Crews swap the tool on a live-line robot by hand, and this is the fixed half of that interface. It sits on the Ø88 mm crown of a ribbed plastic insulator. The crown has a pilot, Ø39.9 mm and 4 mm high, and four M6 threads, 15 mm deep, on a Ø64 mm circle.

The tool's plate lies on the other side. It has four 6.6 mm holes on a 114 mm square, a Ø39.9 mm pilot standing 4 mm proud, and a 6.05 mm hole, 56 mm from the axis towards the middle of one side of that square, for a 12 mm long dowel fixed in your part. Wing nuts go on your part's underside, where gloved fingers must reach them past a Ø126 mm shed.

A tool held level tilts the joint with about 30 N m. The tool side may be at 10 kV, in rain. We make 60 a year.

The face must repeat its position without carrying line voltage outward. A metal plate would bring that voltage out beyond the sheds, so this one is acetal, milled from plate.

It is 138 mm square and 13 mm thick. One Ø40 hole takes the crown's pilot from below and the tool's from above; together they need 8 mm, so they cannot meet. Four countersunk M6 screws hold it to the crown, with their heads flush with the mating face.

The wing-nut holes are at 80.6 mm radius. A wing of 15 mm then still turns outside the 63 mm radius of the shed, within reach of fingers. On a 114 mm square, 30 N m pulls a nut with at most 190 N, when it tilts across the corners, so hand tightening will do.

The dowel hole is 5.96 mm, a press fit, so that the pin stays here when the tool comes off. It also lets the tool go on in one position only.

CAD program (CadQuery, mm):

```python
"""Insulator flange."""

import cadquery as cq

CLEARANCE = {3: 3.4, 4: 4.5, 5: 5.5, 6: 6.6, 8: 9, 10: 11}
SUNK_HEAD = {4: 9, 5: 11.2, 6: 13.4, 10: 22.4}
CROWN_CIRCLE = 64
SQUARE = 138
SQUARE_PITCH = 114
WHITE_T = 13
SQUARE_HOLE = 40
CHANGER_PIN = (0, 56)
PIN_SEATS = {"press": 5.96, "slip": 6.05}

thickness = WHITE_T
circle = CROWN_CIRCLE
thread = 6
pin = PIN_SEATS["press"]

plate = (
    cq.Workplane("XY")
    .box(SQUARE, SQUARE, thickness, centered=(True, True, False))
    .edges("|Z")
    .fillet(8)
    .faces(">Z")
    .workplane(origin=(0, 0, thickness))
    .hole(SQUARE_HOLE)
    .faces(">Z")
    .workplane(origin=(0, 0, thickness))
    .rarray(SQUARE_PITCH, SQUARE_PITCH, 2, 2)
    .hole(CLEARANCE[6])
    .faces(">Z")
    .workplane(origin=(0, 0, thickness))
    .polarArray(circle / 2, 45, 360, 4)
    .cskHole(CLEARANCE[thread], SUNK_HEAD[thread], 90)
    .faces(">Z")
    .workplane(origin=(0, 0, thickness))
    .pushPoints([CHANGER_PIN])
    .hole(pin)
)

result = plate
```
